Users press or pat this single control on the roof of a desk companion, and it must click wherever it is pressed, at 4 N or less, and return flush. Its datum is the upper face of a circuit board on the button's axis: a switch there is 1.5 mm high, with a 2 mm plunger that travels 0.25 mm at 2.55 N; the roof, 2.4 mm thick, falling 1 degree to the rear and bowed to lie 0.1 mm lower 13 mm to either side, has its outer face 7.9 mm up and a hole of 23.1 mm; under the roof there is room to 16.8 mm either side, and from 17.3 mm behind the axis two upright ribs stand 3.7 mm apart. A firm pat puts 50 N on it, and 10,000 are needed a year. The board rises 0.5 degree to the rear and slides in under the button from the front.

Cap, springs and plunger stem are one ABS injection moulding, which saves separate springs and their handling.

- **Flush:** a 25.6 mm flange under the roof stops the cap within 0.1 mm of flush. The gap round the cap is just under 0.4 mm at the surface.
- **Return:** three curved arms, 2 x 1.5 mm and about 26 mm long, stand on the board with 0.5 mm of preload. At the click they add 0.6 N, for 3.2 N in all. Their feet are chamfered to let the board slide in under them. At the rear foot, 14 mm behind the axis, the sloping board's edge comes 0.12 mm above the datum. Chamfers 0.5 mm high would end level with the datum, and the edge would butt against the foot; they are therefore 1 mm high and 0.5 mm wide, and end 0.5 mm above the datum.
- **Click at the rim:** the stem ends 0.25 mm above the switch, and nothing else ends the stroke. Crossed ribs, 1 mm thick, carry a rim press to the stem. The switch therefore takes the whole 50 N, and about 90 N when the pat lands on the rim, as the flange then levers against the roof on the far side. Both have to be tested.
- **Sink:** the stem is a cross with 1.1 mm webs, so the 1.5 mm top sinks less than over a solid stem.
- **Turning:** a 3 mm key lies between the two ribs.

CAD program (CadQuery, mm):

```python
"""Button. Cap, flange, stem and three spring arms, drawn relaxed; z = 0 is the top board."""

import math
import cadquery as cq


def tan(degrees):
    return math.tan(math.radians(degrees))


BODY_H = 122
FOOT_H = 3
MID = FOOT_H + BODY_H / 2
WALL = 2.4
DRAFT, RIB_DRAFT = 1, 0.5
RIB = 1.0
BUTTON_Y = 32
BUTTON_D = 22.4
DIMPLE_D = 4.5
DIMPLE_DEEP = 0.3
ROOF = MID + BODY_H / 2 - BUTTON_Y * tan(DRAFT)
TOP_Z = 116.5
SWITCH_H = 1.5
STEM_W, STEM_L, STEM_T, STEM_PLAY = 3, 6, 1.1, 0.25  # the play takes the scatter of switch, board and mouldings
CAP_T, FLANGE_D, FLANGE_T, KEY_W, KEY_R = 1.5, 25.6, 2.4, 3, 20
ARM_R, ARM_W, ARM_T, ARM_SWEEP, ARM_PRELOAD = 15.2, 2, 1.5, 98, 0.5  # with the switch, 3.2 N at the click
ARM_LEAD, ARM_LEAD_L = 0.5, 1  # the feet's chamfers end above the sloping board's edge
FLANGE_TOP = ROOF - WALL - 0.1 - TOP_Z
FLANGE_LOW = FLANGE_TOP - FLANGE_T


def cone(r_low, r_high, length, base):
    """An upright cone that stands on the point base."""
    return cq.Workplane(obj=cq.Solid.makeCone(r_low, r_high, length, cq.Vector(*base)))


def post(d, length, z, slope=RIB_DRAFT):
    """A boss or pin, d across at its tip on height z, that widens down to its root."""
    return cone(d / 2 + length * tan(slope), d / 2, length, (0, 0, z - length))


def above_roof(z):
    """The space above a plane that slopes like the roof and meets the axis at z."""
    plane = cq.Plane(origin=(0, 0, z), xDir=(1, 0, 0), normal=(0, tan(DRAFT), 1))
    return cq.Workplane(plane).rect(60, 60).extrude(20)


def bar(x, y, z, height):
    """A rectangular bar, x by y at its low end on z, that widens upwards."""
    grow = 2 * height * tan(RIB_DRAFT)
    return (
        cq.Workplane("XY", origin=(0, 0, z))
        .rect(x, y)
        .workplane(offset=height)
        .rect(x + grow, y + grow)
        .loft()
    )


def polar(r, degrees):
    return r * math.cos(math.radians(degrees)), r * math.sin(math.radians(degrees))


top = ROOF - TOP_Z
ball = (DIMPLE_D ** 2 / 4 + DIMPLE_DEEP ** 2) / (2 * DIMPLE_DEEP)
dimple = (
    cq.Workplane("XY")
    .sphere(ball)
    .rotate((0, 0, 0), (0, 1, 0), -90)
    .translate((0, 0, top + ball - DIMPLE_DEEP))
)
cap = (
    post(BUTTON_D - 0.05, top + 0.5 - FLANGE_LOW, top + 0.5, DRAFT)
    .cut(above_roof(top))
    .faces(">Z").edges().fillet(0.4)
    .cut(dimple)
)

button = (
    cq.Workplane("XY", origin=(0, 0, FLANGE_LOW))
    .circle(FLANGE_D / 2)
    .extrude(FLANGE_T + 1)
    .cut(above_roof(FLANGE_TOP))
    .union(cap)
    .cut(post(BUTTON_D - 2 * CAP_T, 5, top - CAP_T, DRAFT))
)

# one spring arm, with its root on +x and its foot at the far end
r_in, r_out = ARM_R - ARM_W / 2, ARM_R + ARM_W / 2
end_x, end_y = polar(ARM_R, ARM_SWEEP)
tip_x, tip_y = polar(ARM_W / 2, ARM_SWEEP + 90)
arm = (
    cq.Workplane("XY", origin=(0, 0, FLANGE_LOW))
    .moveTo(r_out, 0)
    .threePointArc(polar(r_out, ARM_SWEEP / 2), polar(r_out, ARM_SWEEP))
    .threePointArc((end_x + tip_x, end_y + tip_y), polar(r_in, ARM_SWEEP))
    .threePointArc(polar(r_in, ARM_SWEEP / 2), (r_in, 0))
    .threePointArc((ARM_R, -ARM_W / 2), (r_out, 0))
    .close()
    .extrude(ARM_T)
)
root = (
    cq.Workplane("XY")
    .box(ARM_R + ARM_W / 2 + 0.6 - FLANGE_D / 2, KEY_W, ARM_T, centered=(False, True, False))
    .translate((FLANGE_D / 2 - 0.5, 0, FLANGE_LOW))
)
foot_z = ARM_LEAD_L - ARM_PRELOAD
foot = cone(ARM_W / 2 - 0.2, ARM_W / 2 - 0.1, FLANGE_LOW - foot_z, (end_x, end_y, foot_z))
lead = cone(  # the chamfer, which leads the board in
    ARM_W / 2 - 0.2 - ARM_LEAD, ARM_W / 2 - 0.2, ARM_LEAD_L, (end_x, end_y, -ARM_PRELOAD)
)
arm = arm.union(root).union(foot).union(lead)
for angle in (90, 210, 330):
    button = button.union(arm.rotate((0, 0, 0), (0, 0, 1), angle))

key = (
    cq.Workplane("XY")
    .box(KEY_W, KEY_R - ARM_R, ARM_T, centered=(True, False, False))
    .translate((0, ARM_R, FLANGE_LOW))
)
button = button.union(key)

stem_z = SWITCH_H + STEM_PLAY
stem_h = top - CAP_T + 0.1 - SWITCH_H - STEM_PLAY
stem = bar(STEM_W, STEM_T, stem_z, stem_h).union(bar(STEM_T, STEM_L, stem_z, stem_h))

# ribs carry the finger's force from the rim to the stem
rib_z = FLANGE_LOW + 0.5
rib_h = top - CAP_T - FLANGE_LOW - 0.4
ribs = bar(BUTTON_D - 2, RIB, rib_z, rib_h).union(bar(RIB, BUTTON_D - 2, rib_z, rib_h))

result = button.union(stem).union(ribs)
```
